On the outside of a robot's shin a small block has to hold the lower leg of the knee's torsion spring. The wire is 2.2 mm thick, lies 5.4 mm above the shin plate, runs straight down the shin and ends 46 mm below the knee axis, where it pushes sideways with about 30 N. The 3 mm plate has two M2.5 threads, 6 mm to the rear of the wire's line and 42 and 56 mm below the axis. Left and right legs should share one part, ten a year.

With so small a load, a solid PETG print does the job: a block of 15 x 22 mm, 9 mm high, with a slot along it.

The slot is 2.6 mm wide, open at the top and at both ends, and its floor lies 3 mm above the plate. The wire therefore drops in and can slide lengthwise as the spring winds up. It enters by 8 mm. The thinner wall beside it is 3.7 mm, and 30 N at 2.4 mm above the floor bends that wall with about 4 MPa.

Both screws sit in the thick side. At 9 mm high, M2.5 x 12 screws use exactly the plate's 3 mm of thread. The block is the same from either end, so it fits both legs.

The part in CadQuery (millimetres):

```python
"""Shin anchor. Holds the spring's lower leg, which runs along y; x counts to the rear from the wire's line, y from 49 mm below the knee axis, and z from the shin plate."""

import cadquery as cq

M25_CLEAR = 2.7
WIRE_D = 2.2
ANCHOR_L = 22
ANCHOR_H = 9
ANCHOR_SCREWS = [(6, -7), (6, 7)]

SLOT_W = WIRE_D + 0.4

result = (
    cq.Workplane("XY", origin=(-5, 0, 0))
    .box(15, ANCHOR_L, ANCHOR_H, centered=(False, True, False))
    .edges("|Z")
    .fillet(2)
    .faces(">Z")
    .workplane(origin=(0, 0, 0))
    .pushPoints(ANCHOR_SCREWS)
    .hole(M25_CLEAR + 0.2)
    .faces(">Z")
    .workplane(origin=(0, 0, 0))
    .rect(SLOT_W, ANCHOR_L)
    .cutBlind(-(ANCHOR_H - 3))
)
```
